Patch cords drop through four oval holes in the steel shelf of a fibre enclosure, and the cut edges would chafe them. I'd like a guard for these holes that a fitter pushes in by hand, without tools or glue.

Each hole is 76 x 26 with fully round ends, in sheet 1.2 thick. The holes are 89 apart along their length. Slots for cord straps begin 6 mm from the hole's long edge and must stay open. Below the shelf there is 2.3 mm before the next unit's space begins. The cords only rest and slide on the guard; nothing else loads it. It sees -15 to +60 C indoors. Four go into each enclosure, so 16,000 a year.

A soft ring with a groove can be pushed through and then holds itself, so this is EPDM, which stays flexible at -15 C. It is pressed in a mould that parts under the upper rim, and the thin lower lip strips out.

The neck fills the hole and is as high as the sheet is thick, 1.2 mm. Below it a lip reaches 1.5 mm under the steel, enough to catch yet small enough to fold through. It is 1.5 mm thick, inside the 2.3 mm available.

The upper rim spreads 5 mm round the hole. That leaves 3 mm between neighbours and 1 mm to the strap slots. It is 2.5 mm high with its top edges rounded to 2 mm, so a jacket never meets a sharp edge. The neck's wall is 1 mm, which leaves an opening of 74 x 24 mm.

The part in CadQuery (millimetres):

```python
"""Edging. Lip, neck and rim: the neck fills the shelf's oval from z = 0 up."""

import cadquery as cq

DRAWER_T = 1.2
OVAL = (76, 26)
EDGING_RIM, EDGING_WALL, EDGING_H, EDGING_R = 5, 1, 2.5, 2
EDGING_LIP = 1.5                                    # under the shelf

edging = (
    cq.Workplane("XY", origin=(0, 0, -EDGING_LIP))
    .slot2D(*[size + 2 * EDGING_LIP for size in OVAL])
    .extrude(EDGING_LIP)
    .faces(">Z").workplane()
    .slot2D(*OVAL)
    .extrude(DRAWER_T)
    .faces(">Z").workplane()
    .slot2D(*[size + 2 * EDGING_RIM for size in OVAL])
    .extrude(EDGING_H)
    .faces(">Z").workplane()
    .slot2D(*[size - 2 * EDGING_WALL for size in OVAL])
    .cutThruAll()
)
edging = edging.faces(">Z").edges().fillet(EDGING_R)
edging = edging.faces("<Z").edges().fillet(EDGING_LIP / 2)

result = edging
```
